Both drive wheels of a delivery robot swing on trailing arms, and this part holds the two pivots in line so that the wheels stay parallel. The datum is the top of the steel floor plate on the robot's centreline, directly below the pivot axis, which runs across the robot 12.5 mm up. Each arm turns on an 11.95 mm pin that reaches 44.6 mm inward past this part's end; the arms' inner bush flanges stand 109 mm to each side. Round each pin runs a groove, 6.2 mm wide and 10 mm in diameter, centred 72 mm from the centreline. The plate has four 6.6 mm holes for this part's screws, 45 and 95 mm to each side and 13 mm behind the axis. A pin must neither turn nor creep out, yet must come out for service. Drive thrust and wheel load bring 10 N m to each pin. There is free room to 13 mm ahead of the axis, where the front castors swing past, and 40 mm above the plate. Build rate is 1,200 a year.

Two separate pivot blocks would each add their own error to the wheels' direction. One bar across the robot, with both 12 mm bores reamed in the same jig, removes that.

The bar is 30 × 25 mm, so its middle height puts the axis at 12.5 mm when it lies on the plate. It is 217.6 mm long, which leaves 0.2 mm to each arm's flange. The bores are 48 mm deep. With 0.05 mm of play over 44.6 mm of length, a pin can tilt in its bore by only about 0.06 degrees. The 10 N m becomes a couple of about 340 N in the bore, little for 6061-T6.

The bores' axis lies 10 mm from the front face. That leaves room behind them for four M6 threads through the bar, which hold it to the plate from below. From the back, an M6 set screw reaches each pin and locks it.

Flat bar already has its four long faces, but a saw cut cannot hold the 0.2 mm at each arm. So the ends are milled to length, and otherwise only the holes are machined.

The part in build123d (millimetres):

```python
"""Pivot beam. Both pivots are reamed in this one bar, which keeps the drive wheels parallel.

The origin is on the robot's centreline, 12.5 above the floor plate and 90 behind the pivot axis; -Y is forward and Z is up.
"""

from build123d import *

ARM_W = 30
ARM_X = 125
PIVOT_Y = -90
BEAM, BEAM_Y, BEAM_BORE, BEAM_SCREWS_X, SET_SCREW_X, END_PLAY = (30, 25), PIVOT_Y + 5, 48, (45, 95), 72, 0.2
PIN_D = 12
BUSH_FLANGE = (20, 1)
DOWN = (Align.CENTER, Align.CENTER, Align.MAX)
SIDES = (-1, 1)


def facing(y):
    """The upright plane at y, with x to the right, z up and its normal forward."""
    return Plane.XZ.offset(-y)


def pair(x, *ys):
    return [(s * x, y) for y in ys for s in SIDES]


def holes(plane, points, d, reach=6):
    """Holes that reach so far to each side of the plane."""
    with Locations(plane), Locations(*points):
        Cylinder(d / 2, 2 * reach, mode=Mode.SUBTRACT)


BEAM_SCREWS = [place for x in BEAM_SCREWS_X for place in pair(x, BEAM_Y + 8)]
BEAM_END, PIN_X = (ARM_X + s * (ARM_W / 2 + BUSH_FLANGE[1] + END_PLAY) for s in SIDES)

back = BEAM_Y + BEAM[0] / 2
with BuildPart() as beam:
    with Locations((0, BEAM_Y)):
        Box(2 * BEAM_END, *BEAM)
    for s in SIDES:
        mouth = Pos(s * BEAM_END, PIVOT_Y) * Rot(0, 90 * s, 0)
        with Locations(mouth):
            Cylinder(PIN_D / 2, BEAM_BORE, align=DOWN, mode=Mode.SUBTRACT)  # H7
            Cone(PIN_D / 2 - 0.5, PIN_D / 2 + 0.5, 1, align=DOWN, mode=Mode.SUBTRACT)
        with Locations(mouth * Pos(0, 0, -BEAM_BORE)):
            Cone(0, PIN_D / 2, 0.3 * PIN_D, align=DOWN, mode=Mode.SUBTRACT)
    holes(Plane.XY, BEAM_SCREWS, 6, BEAM[1])
    holes(facing(back), pair(SET_SCREW_X, 0), 6, back - PIVOT_Y)

result = beam.part
```
